A drone's arm root passes out through an opening in the plastic hull. Rain must not follow it in. Two identical seals sit face to face on each root.

- Datum: the axis of the root's barrel, 29 mm in diameter. The pair has 12.5 mm of barrel to sit on, from the root's flange out to an ear. Four M3 screw heads stand 3 mm out of the flange, 13.5 mm to either side of the axis and 13.5 mm above and below it.
- The opening is an arch of 16.7 mm radius round that axis. Its sides run down to a flat metal floor 18.0 mm below the axis at the pair's middle, spreading by 0.6 degrees each. Its edge is an upright wall, 1.1 mm thick at the floor and 1.8 mm at the crown.
- The barrel rises outward at 5 degrees to the floor. So the wall's edge slants along it, from 3.1 mm off the flange at the floor to 7.6 mm at the crown.
- The seal goes on from the outer end, over a hinge ear that reaches 22.5 mm from the axis and is 21 mm wide.
- The root doesn't move in the hull, but vibrates with the motors.
- Outdoors, -20 to 45 °C, rain.
- 8,000 a year.

The seal has to fill an arch round a fixed barrel, and first stretch over an ear. Closed-cell foam does both and takes up no water.

It is cut from 3 mm sheet with a steel-rule die. Two thin plies cut squarer than one thick one and go over the ear more easily. The path round barrel and ear is about 108 mm, against 90 round the hole, so the foam stretches by a fifth.

The hole is 28.6 mm, so it grips the 29 mm barrel. The outline stands 0.8 mm outside the opening: 17.5 mm radius, and 18.8 mm down to the floor. As the floor slopes, the squeeze there runs from 1.0 mm at the pair's inner face to 0.5 mm at its outer one. At the sides 3.2 mm of foam is squeezed into 2.2 mm. The flanks spread by the same 0.6 degrees as the opening, so the squeeze stays even down to the floor. The flat foot also keeps the seal from turning.

The pair sits 2 to 8 mm off the flange and so covers the wall's slanting edge, which a single 3 mm ply would not. The screw heads dent the inner seal by 1 mm. Should that push the pair out by as much, it still covers the edge, but with only 0.1 mm to spare at the floor.

The model, in OpenSCAD:

```openscad
// Front root seal.

$fn = 96;

BARREL_D = 29;
SEAL_T = 3;
SEAL_W = 35;
SEAL_SQUEEZE = 0.8;
RIB_DRAFT = 0.6;
AXIS_H = 18;  // barrel's axis above the metal floor
eps = 0.01;

function lean(height, draft) = height * tan(draft);

// Round a root's barrel, and down to the metal floor. Its sides have the draft of the shell that they lie in.
module seal_section() {
    r = SEAL_W / 2;
    depth = AXIS_H + SEAL_SQUEEZE;
    foot = r + lean(depth, RIB_DRAFT);

    circle(r);
    polygon([[r, 0], [-r, 0], [-foot, -depth], [foot, -depth]]);
}

difference() {
    linear_extrude(SEAL_T) seal_section();
    translate([0, 0, -eps]) cylinder(d = BARREL_D - 0.4, h = SEAL_T + 2 * eps);
}
```
